This is the left wall of a small oak-fronted bathroom cabinet, 200 a year. Measure from the foot of its inner front edge: y back, z up.
- Three glued boards have tongues 5 long, from y = 12 to 118, at z = 5.2–11, 80.2–86 and 439–444.8. Their joints must not show from the front.
- A hanging rail has a tongue 5 long at y = 107–112.8, z = 389–439. It passes 150 N down from this side to the wall.
- A 4 mm back panel, 450 high, fills y = 118–122 and reaches 6.8 past the inner face.
- Shelf pins 5 in diameter go 6.5 deep at y = 30 and 100, at six heights from z = 184 in steps of 32. Each shelf carries 3 kg.
- A door catch takes two 2.9 mm screws, 6.5 deep, at y = 6.9, z = 264 and 284.
- Two door buffers, 6 in diameter, stick to its front edge at z = 249 and 299.
- The outside is seen, and the room is steamy.

The outer face must stay clean, so every joint and hole is worked from inside. I use planed oak, 450 x 122 x 11, sawn and routed, then oiled with the glue faces bare.

The three housings are 6 wide and 5.5 deep, half the thickness, which leaves 0.5 mm beyond the tongues so that the shoulders close. They run out at the back but stop 9 mm behind the front, with the cutter's round end, so only a butt joint shows. An upright groove of the same section takes the hanging rail.

The rebate for the back is 7 deep and leaves a 4 mm lip to hide the panel's edge. Pin holes are 7.5 deep, which leaves 3.5 mm of wood. The catch's pilot holes are 2.1 across and 6.5 deep, so its screws stay inside the side. The outer bottom edge has a 3 mm bevel.

The model, in CadQuery:

```python
"""Left side."""

import cadquery as cq

HEIGHT = 450
BOARD = 11
SIDE_BEVEL = 3
DEPTH = 122
DRAWER_ROOM = 64
PLY = 4
HOUSING = 6
HOUSING_DEEP = 5.5
HOUSING_STOP = 12
BACK_REBATE = 7
BOARD_DEPTH = DEPTH - PLY
BOARD_Z = [BOARD / 2, 1.5 * BOARD + DRAWER_ROOM, HEIGHT - BOARD / 2]  # bottom, divider, top
HOUSING_Z = [z + up * (BOARD - HOUSING) / 2 for z, up in zip(BOARD_Z, (1, 1, -1))]
HANGER = 50  # hanging rail under the top
HANGER_Y, HANGER_Z = BOARD_DEPTH - BOARD, HEIGHT - BOARD - HANGER / 2
PIN_Y, PIN_Z = (30, 100), [184 + 32 * k for k in range(6)]  # rows at the 32 mm pitch
DOOR_H = 372
DOOR_GAP = 1
DOOR_Z = HEIGHT - DOOR_H / 2
PULL_Z = 10
CATCH_W = 13
CATCH_HX = 20
POLE_PROUD = 0.8
STRIKE_T = 1
CATCH_Y, CATCH_SLOT_Y = STRIKE_T - DOOR_GAP, (CATCH_W + POLE_PROUD) / 2  # set in its slots so that the poles lie flat on the strike
PIN_D = 5
PIN_HOLE_DEEP = 7.5
PILOT_3 = 2.1
CATCH_PILOT_DEEP = 6.5
CATCH_PILOTS = [(CATCH_Y + CATCH_SLOT_Y, DOOR_Z + PULL_Z + up * CATCH_HX / 2) for up in (-1, 1)]

# the origin is the foot of the inner front edge
board = (
    cq.Workplane("XY", origin=(-BOARD, 0, 0))
    .box(BOARD, DEPTH, HEIGHT, centered=False)
    .edges("<X and <Z")
    .chamfer(SIDE_BEVEL)
)
rebate = cq.Workplane("XY", origin=(-BACK_REBATE, BOARD_DEPTH, 0)).box(
    BACK_REBATE, PLY, HEIGHT, centered=False
)

result = (
    board.cut(rebate)
    .copyWorkplane(cq.Workplane("YZ"))
    .pushPoints([((HOUSING_STOP + DEPTH) / 2, z) for z in HOUSING_Z])
    .slot2D(DEPTH - HOUSING_STOP + HOUSING, HOUSING)
    .cutBlind(-HOUSING_DEEP)
    .copyWorkplane(cq.Workplane("YZ"))
    .pushPoints([(HANGER_Y + HOUSING / 2, HANGER_Z)])
    .slot2D(HANGER + HOUSING, HOUSING, 90)
    .cutBlind(-HOUSING_DEEP)
    .copyWorkplane(cq.Workplane("YZ"))
    .pushPoints([(y, z) for y in PIN_Y for z in PIN_Z])
    .hole(PIN_D, PIN_HOLE_DEEP)
    .copyWorkplane(cq.Workplane("YZ"))
    .pushPoints(CATCH_PILOTS)
    .hole(PILOT_3, CATCH_PILOT_DEEP)
)
```
